- Limits how far a pair of pruning shears opens. It sits in one jaw and runs into a shoulder on the other.
- Datum: the sliding face between the jaws, z = 0, and the pin's own axis.
- Its jaw is 3.4 mm thick, z = 0 to 3.4, with a 3.9 mm hole through it.
- The other jaw is 3 mm thick, z = -3 to 0. At full opening its shoulder stands 3.2 mm from the pin's axis.
- Loads, sideways from the shoulder: 1,430 N when someone wrenches the handles apart, and a knock estimated at 2,600 N when they are let go and snap open.
- It must never come loose, and should hardly stand out in front, where stems pass.
- Wet garden use; 200,000 a year.

The shoulder's position sets the stop end at 6.4 mm across, and its length of 3 mm uses the other jaw's full thickness. The tail is 3.8 mm, to enter the 3.9 mm hole. It is the weakest section: 1,430 N on 11.3 mm² is 126 MPa in shear, which soft bolt steel bears. The knock of 2,600 N gives 230 MPa, near or past its limit, so that is to be tested.

The pin is cold headed from 23MnB4 bolt steel in one blow and nickel plated. It is left soft, because the tail is riveted over on the front of the jaw. The set head is 4.5 mm across and only 0.8 mm high, so little stands in the way of stems. The step from stop end to tail rests on the jaw's sliding face, so the jaw is gripped from both sides.

The part in OpenSCAD (millimetres):

```openscad
// Stop pin. z = 0 is the sliding face of its jaw, the hook. With a tail length: the blank before it is set.

$fn = 96;

HOOK_T = 3.4;
PIN_HEAD_D = 4.5;
PIN_HEAD_H = 0.8;
PIN_STOP_D = 6.4;
PIN_STOP_H = 3;
PIN_TAIL_D = 3.8;

tail = 0;

eps = 0.01;

// Quarter arc about c, counterclockwise from angle a; a single point for r = 0.
function quarter(c, r, a) =
    r == 0 ? [c] : [for (i = [0 : 24]) c + r * [cos(a + i * 90 / 24), sin(a + i * 90 / 24)]];

// Cylinder on z = 0 with filleted rims.
module round_cylinder(d, h, r_bottom = 0, r_top = 0) {
    rotate_extrude()
        polygon(concat(
            [[0, 0]],
            quarter([d / 2 - r_bottom, r_bottom], r_bottom, -90),
            quarter([d / 2 - r_top, h - r_top], r_top, 0),
            [[0, h]]
        ));
}

module stop() {
    translate([0, 0, -PIN_STOP_H])
        round_cylinder(PIN_STOP_D, PIN_STOP_H, r_bottom = 0.4, r_top = 0.2);
}

module pin() {
    if (tail > 0) {
        translate([0, 0, -eps])
            round_cylinder(PIN_TAIL_D, HOOK_T + tail + eps, r_top = 0.3);
    } else {
        translate([0, 0, -eps])
            cylinder(d = PIN_TAIL_D, h = HOOK_T + 2 * eps);
        translate([0, 0, HOOK_T])
            round_cylinder(PIN_HEAD_D, PIN_HEAD_H, r_top = 0.3);
    }
}

union() {
    stop();
    pin();
}
```
